The roof of our quadcopter holds the battery and ties tail, video unit and camera cage together. Measure from the middle of the video unit's hole square, y toward the tail, with z 0 at the post tops (mm).

Below it: two M2 posts at (±9, 37.6, 0); video unit pads with M2 threads at (±12.75, ±12.75, −3), and cooling fins between them up to z −1; cage cheeks at z 0, with M2 threads at (±12.9, −35.9) and upstands ahead of y −40.3. A 12 mm strap, up to 2 mm thick, must pass sideways over the fins. A rubber cover hooks behind the plate's edge on each side, between y −25 and −19.5, inward of x 12.

Above it: three glued battery pads at y 0 and ±20.4, each with 2.4 mm pegs, 1.1 long, at (4, 4) and (−4, −4) from its centre. The pack presses with 10 N. Screw heads must not touch it. A four-way plug, 6 × 2.8, comes up near y −33. Make 500 a year.

Height under the pack is the problem here: the strap needs 2 mm and the fins leave only 1. I mill the roof 2.5 mm thick from thicker 7075-T6 plate, with a way 18 mm wide and 1 mm deep across the underside.

Four lugs reach 3 mm down to the video unit. From the front pair, skirts run forward for the rubber covers to hook behind. A pocket leaves a 1.2 mm skin along the middle. Treating the whole 26 mm width as that thin, 10 N over the 25.5 mm between lugs gives 64 / 6.2 = about 10 N/mm², so the skin is ample.

The plate is milled from below, with its outline, and then turned over for the countersinks, which keep the screw heads out of the pack. The peg holes are 2.5 mm, and the pegs end within the skin. A 7.4 × 3.2 mm slot with round ends passes the plug once its square corners are slightly eased. Spare countersunk holes lie on a 20 mm square and near the front.

The model, in CadQuery:

```python
"""Top plate. Here z counts from the feet of the posts, so their tops, the brief's z 0, lie at z 22.5."""

import math
import cadquery as cq

M2_CLEAR = 2.2
SINK_D = 3.8  # ISO 7046 head
SIDES = (1, -1)  # left, right
POST_X = 9
POST_Y = 37.6
POST_H = 22.5
TOP_T = 2.5
TOP_Z = POST_H + TOP_T
STACK = 25.5  # 25.5 x 25.5 M2 pattern of board and video unit
SPARE_STACK = 20  # 20 x 20 M2 pattern
LUG_Z, LUG_R, POST_LUG_R = 19.5, 3, 3.7
TOP_FRONT_Y = -40.2
TOP_SIDE = [(0, 35.6, 8), (8.5, 41.2, 0), (11, 38, 0), (11, 12, 0), (13, 12, 0), (13, -12, 0), (14, -12, 0), (14, -28.6, 2), (16, -32, 1), (16, -37, 1),
            (14, TOP_FRONT_Y, 0.5), (10.5, TOP_FRONT_Y, 0.5), (7.5, -36, 2)]
TOP_BLEND = 2
TOP_HOLLOWS = [(5.77, 39.4), (11, 34.49), (11, 15.19), (13, 9.76), (13, -9.76), (14, -15.48)]  # where the round lugs meet the sides
SKIRT_X, SKIRT_Y = (12, 14), -26.4
SKIRT_HOLLOWS = [(12, -15.65), (14, -15.48)]  # where the skirts meet the front lugs
STRAP_WAY, STRAP_DEPTH = 18, 1  # passage for a 12 mm strap
TOP_POCKET, TOP_POCKET_R, TOP_SKIN = (7.5, -29, 33.5), 2, 1.2  # lightening pocket underneath
SPARE_FRONT = (12.7, -31.8)
GPS_LEAD_Y, GPS_LEAD_SLOT = -33.2, (7.4, 3.2)  # passes a four-way JST-SH plug
PAD_PITCH = 20.4
STEM_X = 4
STEM_HOLE = 2.5
STUD_X = 12.9
STUD_Y = -35.9


def both_sides(half):
    """The corners of a left half, followed by their mirror image."""
    return half + [(-x, *rest) for x, *rest in reversed(half) if x]


def square(pitch):
    return [(i * pitch / 2, j * pitch / 2) for j in SIDES for i in SIDES]


POSTS = [(side * POST_X, POST_Y) for side in SIDES]
STUDS = [(side * STUD_X, STUD_Y) for side in SIDES]
PADS = [(0, k * PAD_PITCH) for k in (-1, 0, 1)]
STEMS = [(side * STEM_X, y + side * STEM_X) for _, y in PADS for side in SIDES]
TOP_SINKS = POSTS + square(STACK) + square(SPARE_STACK) + [(side * SPARE_FRONT[0], SPARE_FRONT[1]) for side in SIDES]


def blended(body, hollows, radius):
    """The body with its sharp inside corners rounded for the cutter."""
    def hollow(edge):
        center = edge.Center()
        return any(math.hypot(center.x - x, center.y - y) < 0.2 for x, y in both_sides(hollows))
    return body.edges("|Z").filter(hollow).fillet(radius)


def top_outline():
    corners = both_sides(TOP_SIDE)
    base = cq.Workplane("XY", origin=(0, 0, POST_H))
    body = base.polyline([(x, y) for x, y, _ in corners]).close().extrude(TOP_T)
    for x, y, radius in corners:
        if radius:
            body = body.edges(cq.selectors.NearestToPointSelector((x, y, POST_H + TOP_T / 2))).fillet(radius)
    body = (
        body
        .union(base.pushPoints(POSTS).circle(POST_LUG_R).extrude(TOP_T))
        .union(base.pushPoints(square(STACK)).circle(LUG_R).extrude(TOP_T))
    )
    return blended(body, TOP_HOLLOWS, TOP_BLEND)


def top_lugs():
    """What stands down from the top plate: four lugs, and a skirt from each front lug to the cheek."""
    base = cq.Workplane("XY", origin=(0, 0, LUG_Z))
    skirts = (
        base
        .pushPoints([(side * sum(SKIRT_X) / 2, (SKIRT_Y - STACK / 2) / 2) for side in SIDES])
        .rect(SKIRT_X[1] - SKIRT_X[0], -STACK / 2 - SKIRT_Y)
        .extrude(POST_H - LUG_Z)
    )
    lugs = base.pushPoints(square(STACK)).circle(LUG_R).extrude(POST_H - LUG_Z).union(skirts)
    return blended(lugs, SKIRT_HOLLOWS, TOP_BLEND)


strap_way = cq.Workplane("XY", origin=(0, 0, POST_H)).rect(2 * STACK, STRAP_WAY).extrude(STRAP_DEPTH)

half, front, rear = TOP_POCKET
pocket = (
    cq.Workplane("XY")
    .center(0, (front + rear) / 2)
    .rect(2 * half, rear - front)
    .extrude(TOP_Z - TOP_SKIN)
    .edges("|Z")
    .fillet(TOP_POCKET_R)
)

plate = top_outline().union(top_lugs()).cut(strap_way).cut(pocket)

result = (
    plate
    .faces(">Z")
    .workplane(origin=(0, 0, TOP_Z))
    .pushPoints([(0, GPS_LEAD_Y)])
    .slot2D(*GPS_LEAD_SLOT)
    .cutThruAll()
    .pushPoints(TOP_SINKS)
    .cskHole(M2_CLEAR, SINK_D, 90)
    .pushPoints(STUDS)
    .hole(M2_CLEAR)
    .pushPoints(STEMS)
    .hole(STEM_HOLE)
)
```
